Houses the wiring on top of a pump's motor. Datum: front edge of the motor's pad, on its centre line; x sideways, y backwards, heights from the pad, mm.
1. Pad: 50 x 102; M4 threads at (±20,42), (±20,96). An earth screw at (0,8) stays outside.
2. Terminal board, x ±13, y 75 to 87; earth boss, x −3 to 7, y 88 to 98. Both stand 4 high and must be reached from inside.
3. Start capacitor at (0,55): 35 across, M8 stud 10 long with a nut.
4. Cord at the rear, in a bushing for a 2 mm wall, hole 14 with flats of 12.6; it must hold 100 N and not turn.
5. A cover screws on at (±17.5,29), 47 high, and (±26,110), 35 high. Its rear wall carries a switch, 24 to 46 high.
6. Two wire pairs need anchoring with 2.5 mm ties.
7. Motor heat; flame-retardant; 20,000 yearly.

The box stands on a hot motor and holds mains wiring, so it is flame-retardant glass-filled nylon with 2 mm walls.

The rim slants, from 45 mm high at the front to 23 at the rear. That leaves the rear wall tall enough for the cord, centred 10 mm up, and lets the switch sit wholly in the cover above it. The cord's hole is moulded by a slide, and its two flats keep the bushing from turning.

A window of 28 x 25 mm in the floor lets terminals and earth boss through. The capacitor stands on a hollow pedestal 11 mm high, so its 10 mm stud and nut clear the pad.

Four hollow pillars take the cover's screws in 2.9 mm holes. Beside the capacitor, two small bridges on the floor take the cable ties. Their tunnels are cored up through the floor, without slides, and the motor's pad closes the openings.

The part in OpenSCAD (millimetres):

```openscad
// Electrical box. The origin lies level with the motor's pad, on its centre line,
// 66 mm in front of its front edge: every y here is 66 more than in the brief.

$fn = 96;

eps = 0.01;

WALL = 2;
BOX_PLAN = [[27.7, 84.5], [35.6, 189]];  // half width, y
BOX_RIM = [[75, 47], [200, 20.5]];  // y, z
BOX_RADIUS = 4;
BOX_HEIGHT = 55;  // before the rim is cut
BOX_DRAFT = 1;
COVER_SCREWS = [[-17.5, 95, 47], [17.5, 95, 47], [-26, 176, 35], [26, 176, 35]];  // x, y, top of the pillar
BOX_SCREWS = [[-20, 108], [20, 108], [-20, 162], [20, 162]];
CAPACITOR_Y = 121;
CAPACITOR_Z = 11;
TERMINAL_Y = 147;
EARTH_AT = [2, 159];
BUSH_Z = 10;
// for cable ties 2.5 wide
BRIDGE_X = 22;
BRIDGE_Y = 128;
BRIDGE_W = 4;
BRIDGE_SPAN = 4.5;
BRIDGE_H = 6;
BRIDGE_T = 1.5;
BRIDGE_DRAFT = 4;

// The drafted body of the box, its plan drawn in by a wall
module body(by, z) {
    w0 = BOX_PLAN[0][0] - by;
    w1 = BOX_PLAN[1][0] - by;
    y0 = BOX_PLAN[0][1] + by;
    y1 = BOX_PLAN[1][1] - by;
    r = BOX_RADIUS - by;
    slope = (w1 - w0) / (y1 - y0);
    hull()
        for (y = [y0 + r, y1 - r], side = [-1, 1])
            translate([side * (w0 + (y - y0) * slope - r * sqrt(1 + slope * slope)), y, z])
                cylinder(h = BOX_HEIGHT, r1 = r, r2 = r + BOX_HEIGHT * tan(BOX_DRAFT));
}

// Everything below the sloping rim
module below_rim() {
    rotate([90, 0, 90])
        linear_extrude(100, center = true)
            polygon([[BOX_RIM[0][0], -1], [BOX_RIM[1][0], -1], BOX_RIM[1], BOX_RIM[0]]);
}

// A drafted boss of diameter d at z, up or down by height; it starts eps early
module boss(x, y, z, d, height, draft) {
    lean = tan(draft);
    translate([x, y, z])
        mirror([0, 0, height < 0 ? 1 : 0])
            translate([0, 0, -eps])
                cylinder(h = abs(height) + eps, r1 = d / 2 + eps * lean, r2 = d / 2 - abs(height) * lean);
}

// A drafted profile from z0 to z1, with its half width given at z = 0
module flanks(half, z0, z1) {
    lean = tan(BRIDGE_DRAFT);
    a = half - z0 * lean;
    b = half - z1 * lean;
    polygon([[-a, z0], [a, z0], [b, z1], [-b, z1]]);
}

// A tie bridge, rooted in the floor
module bridge() {
    intersection() {
        rotate([90, 0, 90])
            linear_extrude(2 * BRIDGE_W, center = true)
                offset(r = 1) offset(delta = -1)
                    flanks(BRIDGE_SPAN / 2 + BRIDGE_T, 0, BRIDGE_H);
        rotate([90, 0, 0])
            linear_extrude(4 * BRIDGE_SPAN, center = true)
                flanks(BRIDGE_W / 2, WALL / 2, BRIDGE_H + 1);
    }
}

// The tunnel under a tie bridge, open at both ends above the floor
module tunnel() {
    intersection() {
        rotate([90, 0, 90])
            linear_extrude(2 * BRIDGE_W, center = true)
                flanks(BRIDGE_SPAN / 2, -eps, BRIDGE_H - BRIDGE_T);
        rotate([90, 0, 0])
            linear_extrude(4 * BRIDGE_SPAN, center = true) {
                flanks(BRIDGE_W / 2, -1, BRIDGE_H);
                translate([-BRIDGE_W / 2 - 1, WALL])
                    square([BRIDGE_W + 2, BRIDGE_H]);
            }
    }
}

difference() {
    union() {
        intersection() {
            difference() {
                body(0, 0);
                body(WALL, WALL);
            }
            below_rim();
        }
        for (p = COVER_SCREWS)
            translate([0, 0, -eps])
                boss(p[0], p[1], p[2], 8, WALL - p[2], -1);
        boss(0, CAPACITOR_Y, WALL, 27, CAPACITOR_Z - WALL, 2);
        for (x = [-BRIDGE_X, BRIDGE_X])
            translate([x, BRIDGE_Y, 0])
                bridge();
    }

    for (p = COVER_SCREWS) {
        boss(p[0], p[1], 0, 5.6, p[2] - 13, 1);
        boss(p[0], p[1], p[2], 2.9, -11, 0.6);
    }

    boss(0, CAPACITOR_Y, 0, 23, CAPACITOR_Z - WALL, 2);
    translate([0, CAPACITOR_Y, CAPACITOR_Z - WALL - eps])
        cylinder(h = WALL + 2 * eps, d = 8.5);

    for (p = BOX_SCREWS)
        translate([p[0], p[1], -eps])
            cylinder(h = WALL + 2 * eps, d = 4.5);

    // for the motor's terminals and earth boss
    translate([-14, TERMINAL_Y - 7, -eps])
        linear_extrude(WALL + 2 * eps)
            offset(r = 1) offset(delta = -1)
                square([28, EARTH_AT[1] + 6 - (TERMINAL_Y - 7)]);

    // cored through the floor; the motor's pad shuts the windows
    for (x = [-BRIDGE_X, BRIDGE_X])
        translate([x, BRIDGE_Y, 0])
            tunnel();

    // the bush's seat, square to the drafted rear wall
    translate([0, BOX_PLAN[1][1] + BUSH_Z * tan(BOX_DRAFT), BUSH_Z])
        rotate([-90 - BOX_DRAFT, 0, 0])
            linear_extrude(2 * (WALL + 1), center = true)
                intersection() {
                    circle(7);
                    square([14, 12.6], center = true);
                }
}
```
